In the rear of a warehouse robot's welded steel frame, an upright wall joins an 8 mm base plate to a ledge 55 mm above it, and separates the battery from a swivelling castor. Battery and castor leave 9 mm between them for it.

Measure y rearward from the cross rib that the wall butts against, and z up from the base plate's top. The ledge runs to y = 121. A 6 mm gusset, which props the ledge from the castor's side, meets the wall at y = 116 and has a locating tab 16 mm high, centred on z = 20. The charging bracket is screwed on from the same side with two M5 screws at y = 130 and 143, z = 46. The bumper's rail limits the length to y = 170. A suspension stop may press on the ledge with 2.3 kN, 70 mm out from the wall; 800 walls are needed a year.

The stop's push tips the ledge by 2.3 kN × 70 mm = 160 N m. Over the wall's 55 mm height that is a couple of 2.9 kN, and it acts at the top and bottom edges, where ledge and base plate back the wall.

A flat plate of 6 mm S235 fits the 9 mm gap and welds to its neighbours. It is laser-cut, so every locating feature comes free with the outline. Two tabs, 16 mm wide, reach 7 mm into the 8 mm base plate and set the wall's place before welding. A slot of 6.2 × 16.2 mm takes the gusset's tab with 0.1 mm of play a side.

The wall is 150 mm long: it runs on past the ledge to carry the charging bracket, and ends 7 mm behind the last screw. The two M5 threads go straight into the plate, where 6 mm gives more than seven turns. They are tapped after welding, from the bracket's side.

The part in build123d (millimetres):

```python
"""Rear end wall, drawn flat: its length lies along x and its height along y.

Lengths count from the robot's middle and heights from the ground: the brief's y = 0 is x = 169 here, and its z = 0 is y = 33.
"""

from build123d import *

BASE_Z = 25
DOCK_Z = (71, 107)
BASE_T, WALL_T, TAB = 8, 6, 16
FLOOR = BASE_Z + BASE_T
BAY_Y = 166
BAY_END = 290
BAY_TOP = 88
SUB = Mode.SUBTRACT


def corners(a, b, x=0, y=0):
    return [(x + a, y + b), (x - a, y + b), (x - a, y - b), (x + a, y - b)]


def shape(points, radius=0):
    """A polygon; a point's third number, or else radius, rounds that corner."""
    with BuildSketch() as s:
        with BuildLine():
            Polyline(*[p[:2] for p in points], close=True)
        make_face()
        for p in points:
            if r := p[2] if len(p) > 2 else radius:
                fillet(s.vertices().sort_by_distance((p[0], p[1], 0))[0], r)
    face = s.sketch.face()
    return Sketch([face if face.normal_at().Z > 0 else -face])


def prism(sketch, z0, z1, on=Plane.XY, mode=Mode.ADD, taper=0):
    """A sketch, extruded from z0 to z1 along the plane's normal; a taper narrows it toward z1."""
    faces = [on.offset(z0) * (f if z1 > z0 else -f) for f in sketch.faces()]
    extrude(faces, abs(z1 - z0), taper=taper, mode=mode)


def rod(d, z0, z1, at=((0, 0),), on=Plane.XY, mode=Mode.ADD):
    with Locations(*[on.location * Pos(x, y, (z0 + z1) / 2) for x, y in at]):
        Cylinder(d / 2, abs(z1 - z0), mode=mode)


def bore(d, z0, z1, at=((0, 0),), on=Plane.XY):
    rod(d, z0, z1, at, on, SUB)


END_TABS = (183, 277)
TAB_PLAY = 0.1


def tabbed(y0, y1, top, tabs):
    """A plate that stands on the base; top: its upper corners, from y1 back to y0."""
    foot = [(y + dy, z) for y in tabs for dy, z in ((-TAB / 2, FLOOR), (-TAB / 2, BASE_Z + 1), (TAB / 2, BASE_Z + 1), (TAB / 2, FLOOR))]
    return shape([(y0, FLOOR), *foot, (y1, FLOOR), *top])


DOCK_FEET = [(y, DOCK_Z[0] + 8) for y in (BAY_END + 9, BAY_END + 22)]
GUSSET_Y = BAY_END - 5
GUSSET_TAB_Z = 53


def end_wall(end):
    with BuildPart() as p:
        prism(tabbed(BAY_Y + WALL_T / 2, end, [(end, BAY_TOP), (BAY_Y + WALL_T / 2, BAY_TOP)], END_TABS), 0, WALL_T)
    return p.part


with BuildPart() as p:
    add(end_wall(DOCK_FEET[1][0] + 7))
    prism(shape(corners(WALL_T / 2 + TAB_PLAY, TAB / 2 + TAB_PLAY, GUSSET_Y, GUSSET_TAB_Z)), 0, WALL_T, mode=SUB)
    bore(5, 0, WALL_T, DOCK_FEET)

result = p.part
```
